Two joints of a robot arm have gears whose input shafts end in a flat face 30 mm across, and a belt pulley must be fixed to that face. The face carries a spigot 8 mm in diameter and 3 mm high, and three M3 threads, 6 mm deep, on a 16 mm circle. A cover lies 12.3 mm in front of the face. The belt is HTD 5M, 9 mm wide, running 1:1 with a 24-tooth pulley that guides it on the gear's side only; the belt's middle is 5 mm from the face. Torque peaks at 3.8 N m in both directions, at up to 5000 rpm. It runs dry and enclosed. With two in each arm, 400 are needed a year.

There is no room for a hub with set screws, so the pulley is screwed flat to the shaft. It is 11 mm thick: 10 mm of teeth for the 9 mm belt, and a 1 mm rim on the outer side, where the other pulley has none. That leaves 1.3 mm to the cover. Counterbores 3.5 mm deep sink the 3 mm screw heads below the face.

The screws hold by friction. With about 2.5 kN in each and a coefficient of 0.15, they pass 3 × 2500 × 0.15 × 0.008 = 9 N m, more than twice the peak. The 8 mm bore centres the pulley on the spigot.

I turn it from 6061 aluminium, which is light at 5000 rpm. The 24 teeth have tips on 37.1 mm, and 5.3 mm of metal is left between their grooves and the counterbores. The same three holes hold the blank down while the teeth are milled.

The part in build123d (millimetres):

```python
"""Arm input pulley."""

import math
from collections import namedtuple
from build123d import *

lead_in = 0.5
Thread = namedtuple("Thread", "pitch drill clear sink")
METRIC = {3: Thread(0.5, 2.5, 3.4, 6), 4: Thread(0.7, 3.3, 4.5, 8), 5: Thread(0.8, 4.2, 5.5, 9.5), 6: Thread(1, 5, 6.6, 11),
          8: Thread(1.25, 6.8, 9, 14), 10: Thread(1.5, 8.5, 12, 21), 12: Thread(1.75, 10.2, 13.5, 20), 14: Thread(2, 12, 15.5, 24)}
Tooth = namedtuple("Tooth", "pitch line groove depth width back")
HTD_5M, HTD_3M = Tooth(5, 0.57, 3.2, 2.2, 9, 1.7), Tooth(3, 0.38, 1.9, 1.25, 6, 1.2)
Belt = namedtuple("Belt", "tooth teeth length")
BELTS = {"J1": Belt(HTD_5M, 36, 450), "J2": Belt(HTD_5M, 24, 400), "J3": Belt(HTD_5M, 24, 470),
         "J4": Belt(HTD_3M, 36, 225), "J5": Belt(HTD_3M, 36, 300)}
key_roof = 0.3
pulley_sink = 3.5
pulley_rim = 1
pulley_lip = 2
pulley_spigot = 8
pulley_bolts = (16, 3, 3)
X, Y, Z = Vector(1, 0, 0), Vector(0, 1, 0), Vector(0, 0, 1)
Land = namedtuple("Land", "name way face high fit", defaults=[False])  # fit: its walls get a finish pass
Holes = namedtuple("Holes", "name way mouths d depth kind fine", defaults=[None])  # fine: a thread's pitch, if it isn't the coarse one


def polar(r, angle, centre=(0, 0)):
    return centre[0] + r * math.cos(math.radians(angle)), centre[1] + r * math.sin(math.radians(angle))


def bolt_circle(bolts, centre=(0, 0), start=None):
    """The spots of a (circle, count, thread) pattern, which starts half a step from the +x axis unless it is given a start angle."""
    circle, count, _ = bolts
    return [polar(circle / 2, (180 / count if start is None else start) + 360 * k / count, centre) for k in range(count)]


def on_z(z, spots):
    return [Vector(x, y, z) for x, y in spots]


def at_z(z):
    return Plane.XY.offset(z)


def outline(circles, inset=0):
    """The face inside a band that runs anticlockwise round circles (x, y, r); a negative r bends it inward."""
    rounds = [(Vector(x, y), r - inset) for x, y, r in circles]
    if len(rounds) == 1:
        return Face(Wire.make_circle(rounds[0][1], Plane(rounds[0][0])))
    leave = [math.atan2((b - a).Y, (b - a).X) - math.acos((ra - rb) / (b - a).length) for (a, ra), (b, rb) in zip(rounds, rounds[1:] + rounds[:1])]
    arcs = []
    for (centre, r), start, end in zip(rounds, leave[-1:] + leave[:-1], leave):
        turn = (end - start) % math.tau if r > 0 else -((start - end) % math.tau)
        arcs.append([centre + Vector(math.cos(start + turn * t), math.sin(start + turn * t)) * r for t in (0, 0.5, 1)])
    return Face(Wire([edge for arc, after in zip(arcs, arcs[1:] + arcs[:1]) for edge in (Edge.make_three_point_arc(*arc), Edge.make_line(arc[2], after[0]))]))


def chamfered(profile):
    """The corners (r, z) of a half section; a third number chamfers that corner."""
    points = []
    for before, corner, after in zip(profile[-1:] + profile[:-1], profile, profile[1:] + profile[:1]):
        here = Vector(corner[:2])
        points += [here + (Vector(other[:2]) - here).normalized() * corner[2] for other in (before, after)] if len(corner) > 2 else [here]
    return [(p.X, p.Y) for p in points]


def half_section(profile):
    return Plane.XZ * Face(Wire.make_polygon(chamfered(profile)))


def thread_of(holes):
    return METRIC[holes.d]._replace(pitch=holes.fine, drill=holes.d - holes.fine) if holes.fine else METRIC[holes.d]


def tap_drill_depth(holes):
    return holes.depth + (3 * thread_of(holes).pitch if holes.kind == "tap" else 0)


def hole_profile(holes):
    r, deep = holes.d / 2, holes.depth
    if holes.kind == "tap":
        core, floor = thread_of(holes).drill / 2, tap_drill_depth(holes)
        return [(0, 0), (0, -floor - core * math.tan(math.radians(20))), (core, -floor), (core, -deep), (r, -deep), (r, 0)]
    if holes.kind == "ream blind":
        return [(0, 0), (0, -deep - 0.6 - r * math.tan(math.radians(20))), (r, -deep - 0.6), (r, 0)]
    if holes.kind == "seat":
        return [(0, 0), (0, -deep), (r, -deep), (r, -lead_in), (r + lead_in, 0)]
    return [(0, 0), (0, -deep), (r, -deep), (r, 0)]


def machine(features):
    """Cuts lands and holes out of the part that is being built."""
    for feature in features:
        if isinstance(feature, Land):
            extrude(feature.face, feature.high, dir=feature.way, mode=Mode.SUBTRACT)
        else:
            cutter = Solid.revolve(half_section(hole_profile(feature)), 360, Axis.Z)
            add([Plane(mouth, z_dir=feature.way).location * cutter for mouth in feature.mouths], mode=Mode.SUBTRACT)


def sunk_screws(z, spots, thread, through, sink):
    return [Holes("screw holes", Z, on_z(z, spots), METRIC[thread].clear, through, "drill"), Holes("counterbores", Z, on_z(z, spots), METRIC[thread].sink, sink, "flat")]


def tip_radius(belt):
    return round(belt.teeth * belt.tooth.pitch / math.tau - belt.tooth.line, 2)


def pulley_profile(belt, hub=None):
    """With a hub: hub, rim, teeth. Without: teeth, rim. The two pulleys of a belt have their rims on opposite sides."""
    tip, wide = tip_radius(belt), belt.tooth.width + 1
    rim = tip + pulley_lip
    if hub:
        start = hub.length + pulley_rim
        return [(hub.bore / 2, 0, lead_in), (hub.d / 2, 0, 0.3), (hub.d / 2, hub.length), (rim, hub.length), (rim, start), (tip, start),
                (tip, start + wide, 0.3), (hub.bore / 2, start + wide, 0.3)]
    return [(pulley_spigot / 2, 0, lead_in), (tip, 0, 0.3), (tip, wide), (rim, wide), (rim, wide + pulley_rim, 0.3), (pulley_spigot / 2, wide + pulley_rim, 0.3)]


def pulley_groove(belt, hub=None):
    tooth, tip = belt.tooth, tip_radius(belt)
    r, corner = tooth.groove / 2, tooth.pitch / 10  # the teeth's corners are rounded, to spare the belt
    centre = tip - corner + 0.05
    angle = math.degrees(math.asin((r + corner) / centre))
    flank = [(*polar(centre, -angle), -corner), (*polar(tip + r + 0.15, -angle), r)]
    slot = outline([(tip - tooth.depth + r, 0, r), *flank, *((x, -y, radius) for x, y, radius in reversed(flank))])
    return Land("teeth", Z if hub else -Z, at_z(hub.length + pulley_rim if hub else tooth.width + 1) * slot, tooth.width + 1)


def key_top(hub):
    return hub.bore / 2 - hub.key.sunk + hub.key.side


def pulley_long(belt, hub):
    return hub.length + pulley_rim + belt.tooth.width + 1


def pulley_cuts(belt, hub=None):
    if hub:
        return [Holes("set screw", way, [way * (hub.d / 2) + Z * (hub.length / 2)], hub.thread, (hub.d - hub.bore) / 2 + 1, "tap through") for way in (X, Y)]
    high = belt.tooth.width + 1 + pulley_rim
    return sunk_screws(high, bolt_circle(pulley_bolts), pulley_bolts[2], high, pulley_sink)


belt = BELTS["J2"]
hub = None

groove = pulley_groove(belt, hub)
with BuildPart() as piece:
    revolve(half_section(pulley_profile(belt, hub)), Axis.Z)
    with PolarLocations(0, belt.teeth):
        add(Solid.extrude(groove.face, groove.way * groove.high), mode=Mode.SUBTRACT)
    machine(pulley_cuts(belt, hub))
    if hub:
        Box(key_top(hub) + key_roof, hub.key.side, pulley_long(belt, hub), align=(Align.MIN, Align.CENTER, Align.MIN), mode=Mode.SUBTRACT)

result = piece.part
```
